A technician draws a 1.1 kg plug-in module out of a rack by this handle, with one finger hooked through it.

1. It stands on a flat, upright steel face 1 mm thick, with two 2.7 mm holes 31.4 mm apart, one above the other. M2.5 x 6 screws come through from behind.
2. Pull: 80 N straight out, with a margin of 1.5 against yielding.
3. A finger 18 mm thick must pass between handle and face.
4. Nothing may stand more than 30 mm out from the face, nor more than 20 mm above or below the midpoint between the holes.
5. A mains inlet's flange, 2.5 mm proud, begins 3.3 mm to the right of the holes' centre line, and its plug, at its widest, 4.75 mm. Beside the holes, air vents begin 4.5 mm to the left.
6. Indoor use, bare hands, many swaps.

We need 100,000 a year.

Between the plug and the vents there is room for a slim upright loop and no more. A 5 mm round bar keeps 0.8 mm from the inlet's flange, 2.25 mm from the plug and 2 mm from the vents. It is also kind to a finger.

Taken as a simple beam over 31.4 mm, 120 N gives 942 N·mm and 77 MPa. Die-cast aluminium A380 yields at about 160 MPa, so it will do, and casting gives the loop and its feet in one shot. Bent steel rod would be stronger, but the load doesn't ask for it.

The bar's centre stands 23.5 mm out, which leaves 21 mm for the finger and ends 26 mm from the face. The die parts along the loop's middle plane, where a round section releases without added draft. Each foot is drilled and tapped M2.5, 6.5 mm deep, since the screw enters by 5 mm. That leaves 1.25 mm of wall round the thread. A black powder coat takes the wear.

CAD program (FreeCAD, mm):

```python
"""Handle. Its feet stand on y = 0. They are tapped M2.5"""

import math

import FreeCAD as App
import Part
from FreeCAD import Vector

HANDLE_Z = (4.3, 35.7)
HANDLE_D, HANDLE_OUT, HANDLE_R = 5, 23.5, 5.5
HANDLE_TAP = 6.5
OUT = Vector(0, -1, 0)
tapped = True

half = (HANDLE_Z[1] - HANDLE_Z[0]) / 2
bend_y, bend_z = -HANDLE_OUT + HANDLE_R, half - HANDLE_R
mid = HANDLE_R * math.sqrt(0.5)

path = Part.Wire([
    Part.LineSegment(Vector(0, 0, -half), Vector(0, bend_y, -half)).toShape(),
    Part.Arc(
        Vector(0, bend_y, -half),
        Vector(0, bend_y - mid, -bend_z - mid),
        Vector(0, -HANDLE_OUT, -bend_z),
    ).toShape(),
    Part.LineSegment(Vector(0, -HANDLE_OUT, -bend_z), Vector(0, -HANDLE_OUT, bend_z)).toShape(),
    Part.Arc(
        Vector(0, -HANDLE_OUT, bend_z),
        Vector(0, bend_y - mid, bend_z + mid),
        Vector(0, bend_y, half),
    ).toShape(),
    Part.LineSegment(Vector(0, bend_y, half), Vector(0, 0, half)).toShape(),
])
profile = Part.Wire([Part.makeCircle(HANDLE_D / 2, Vector(0, 0, -half), OUT)])
handle = path.makePipeShell([profile], True, False)

if tapped:
    for z in (-half, half):
        foot = Vector(0, 0, z)
        handle = handle.cut(Part.makeCylinder(1.25, HANDLE_TAP, foot, OUT))
        handle = handle.cut(Part.makeCylinder(2.05 / 2, HANDLE_TAP + 1.2, foot, OUT))

result = handle
Part.show(result)
```
